Background: kitchen knives with a steel core through the whole handle need a grip on each side of it. This is the left one, for three knives in a set; 180,000 a year.

Datum: the back corner of the handle's front; x toward the edge, y toward the butt.
- The steel is 2 mm thick and 138 mm long. Its front slants at 18 degrees to a guard tip at x = 30, y = 10. It is 25.5 mm wide from y = 46 and 26 mm at the butt. The grip finishes flush with it.
- Two-part rivets at x = 12.75, y = 29 and 121: socket 4 mm across and 15 long, bored 12 deep; pin 12 long; heads 7 mm across and 1.2 high. The grip on the far face is the mirror image.
- 4.1 mm holes in the steel at x = 12.75, y = 45 and 105 can hold both grips until riveting.
- The stored knife hangs by its handle's front on an 18 degree slope, astride a 3 mm slot.
- The next row of handles is 19.5 mm from the steel's face and stands lower: beside this handle it ends by y = 57. Fingers take the handle above it.
- Front rivet load: 121 N on this grip. Hot wash water; 90 °C beside pans.

Hot water and 90 °C call for a grip that neither softens nor holds water. It is solid bakelite, compression moulded and parted on the flat face. A thermoplastic this thick would tend to sink.

It swells from about 8 mm behind the front to 9.7 mm at the butt, under a flattened oval. At y = 57 it is 8.6 mm thick, which leaves 19.5 - 8.6 = 10.9 mm to the next row, too little for a finger of 15 to 20 mm. The 81 mm of handle above that row are open on this side, and the knife is drawn by them. The front keeps a 2 mm land against the steel, enough to rest beside the slot, and then slants back at 50 degrees.

Counterbores 7.2 mm across set the rivet heads 0.2 mm below the crown. Their floors lie 6.8 and 8.1 mm from the steel. The grips are then 15.5 and 18.2 mm, longer than the socket, and the pin still enters it by 8.8 mm or more. Even if only 2 mm of the hole bears, 121 / (4 x 2) = 15 MPa.

Two pegs, 3.8 mm across, have 0.15 mm of play all round, so the scale can lie flat. At 0.6 mm high they don't meet those from the far side. Pegs, rivet holes and butt have 1 degree of draft.

CAD program (FreeCAD, mm):

```python
"""Large left scale. Solid, so that it lies on the whole tang and leaves no room for water."""

import FreeCAD as App
import Part
from FreeCAD import Vector
from math import cos, radians, sin, tan

SLOPE = 18
LENGTH = 138
WIDTHS = (34, 27, 25.5, 25.5, 25.5, 25.5, 26)
FRONT_T, BUTT_T = 17.5, 21.5
BEVEL = 50
STEEL = 2
RIVETS = (29, 121)
HEAD_D = 7
OVAL = (0.02, 0.25, 0.75, 0.98)  # control points of a scale's section, as shares of its width
NOSE_LAND, BUTT_R = 2, 1
DRAFT = 1  # on butt, pegs and rivet holes
HEAD_H = 1.2
HEAD_SINK = 0.2
HEAD_PLAY = 0.2
HOLE_D = 4.1
PEG_D, PEG_H, PEG_PITCH = 3.8, 0.6, 60  # two pegs keep each scale in holes of the tang until the rivets locate it

rivet_x = WIDTHS[2] / 2
pegs = [(rivet_x, (sum(RIVETS) + way * PEG_PITCH) / 2) for way in (-1, 1)]


def crown(y):
    """A scale's thickness at y."""
    return (FRONT_T + (BUTT_T - FRONT_T) * y / LENGTH - STEEL) / 2


def seat(y):
    """How far a rivet head's seat lies from the tang."""
    return crown(y) - HEAD_SINK - HEAD_H


def half_oval():
    """The form of a scale."""
    sections = []
    for i, width in enumerate(WIDTHS):
        y = (LENGTH + 2) * i / (len(WIDTHS) - 1) - 1  # 1 past each end
        control_z = crown(y) * 16 / 15  # the curve rises to 15/16 of its control points
        start, end = Vector(0, y, 0), Vector(width, y, 0)
        arch = Part.BezierCurve()
        arch.setPoles([start, *[Vector(share * width, y, control_z) for share in OVAL], end])
        sections.append(Part.Wire([arch.toShape(), Part.LineSegment(end, start).toShape()]))
    form = Part.makeLoft(sections, True, False, False, 8)

    along = Vector(-sin(radians(SLOPE)), cos(radians(SLOPE)), 0)
    nose = (Vector(0, 0, 0), along)
    bevel = (Vector(0, 0, NOSE_LAND), along - Vector(0, 0, tan(radians(BEVEL))))
    butt = (Vector(0, LENGTH, 0), Vector(0, -1, -tan(radians(DRAFT))))
    for origin, normal in (nose, bevel, butt):
        form = form.common(Part.makeCylinder(2 * LENGTH, 2 * LENGTH, origin, normal))
    butt_face = max(form.Faces, key=lambda face: face.CenterOfMass.y)
    butt_arch = max(butt_face.Edges, key=lambda edge: edge.CenterOfMass.z)
    return form.makeFillet(BUTT_R, [butt_arch])


grip = half_oval()
for y in RIVETS:
    head = Part.makeCylinder((HEAD_D + HEAD_PLAY) / 2, 2 * HEAD_H, Vector(rivet_x, y, seat(y)))
    grip = grip.cut(head)

for x, y in pegs:
    stud = Part.makeCone(
        PEG_D / 2, PEG_D / 2 - PEG_H * tan(radians(DRAFT)), PEG_H, Vector(x, y, 0), Vector(0, 0, -1)
    )
    grip = grip.fuse(stud)

for y in RIVETS:
    hole = Part.makeCone(
        HOLE_D / 2, HOLE_D / 2 + seat(y) * tan(radians(DRAFT)), seat(y), Vector(rivet_x, y, 0)
    )
    grip = grip.cut(hole)

result = grip.mirror(Vector(0, 0, 0), Vector(0, 0, 1))
Part.show(result)
```
